On a picking robot, springs hold the rods' sockets on their balls. This pin crosses a socket's shank and carries one spring spool on each side.

- Socket: shank 18 mm across, with a 5 mm cross hole. The pin must stay put in it.
- Spools: 10 mm long, smallest bore 5.1 mm, from 9.2 to 19.2 mm either side of the shank's axis. They must turn freely.
- Each spool is kept on by a DIN 6799 clip for a 4 mm groove, 0.7 mm thick.
- Each spring pulls with 46 N, 15.2 mm from the shank's axis.
- It gets splashed; no rust.
- 3600 a year.

A pin of 5.03 mm all along would grip the socket and still leave the spools 0.07 mm of play, but its leading end, clip groove and all, would have to be forced through the hole and would scrape it. The pin therefore has a middle seat of 5.03 mm, a press fit in the 5 mm hole, and journals of 4.94 mm on both sides, which slip through the hole and give the spools 0.16 mm of play. A 1 mm taper leads from journal to seat, so the pin starts straight in the press.

Bending is slight: 46 N acts 6.2 mm outside the shank, which gives 285 N mm and 24 MPa in the journal. Free-cutting 303 stainless is ample and does not rust. The pin is turned from bar and only the press seat is ground.

The clip grooves start 0.1 mm beyond the spools and are 0.8 mm wide for the 0.7 mm clip. The pin is 44 mm long, which leaves 1.9 mm of metal outside each groove. Both ends are alike, so it can go in either way round.

CAD program (build123d, mm):

```python
"""Spring pin."""

from build123d import *

SOCKET_SHANK = 18
SPRING_PIN_D = 5
SPRING_PIN_L = 44
SPOOL_L = 10
SPOOL_FROM = 9.2
CLIP_GROOVE = 4
CLIP_AT = SPOOL_FROM + SPOOL_L + 0.1


def section_of(profile):
    """The half section of a turned piece. A point is (r, z), or (r, z, radius) if an arc leads to it; a positive radius turns anticlockwise."""
    with BuildSketch(Plane.XZ) as half:
        with BuildLine():
            for a, b in zip(profile, profile[1:] + profile[:1]):
                if len(b) == 3:
                    RadiusArc(a[:2], b[:2], -b[2])
                else:
                    Line(a[:2], b[:2])
        make_face()
    return half.sketch


def turned(profile):
    with BuildPart() as part:
        revolve(section_of(profile), axis=Axis.Z)
    return part.part


def spring_pin_profile():
    """One half, from the end to the middle: clip groove, journal of the spool, press seat."""
    journal, seat, groove, end = SPRING_PIN_D / 2 - 0.03, SPRING_PIN_D / 2 + 0.015, CLIP_GROOVE / 2, SPRING_PIN_L / 2
    return [(journal - 0.4, end), (journal, end - 0.4), (journal, CLIP_AT + 0.8), (groove, CLIP_AT + 0.8), (groove, CLIP_AT), (journal, CLIP_AT), (journal, SOCKET_SHANK / 2), (seat, SOCKET_SHANK / 2 - 1)]


half = spring_pin_profile()

result = turned([(0, half[0][1]), *half, *[(r, -z) for r, z in half[::-1]], (0, -half[0][1])])
```
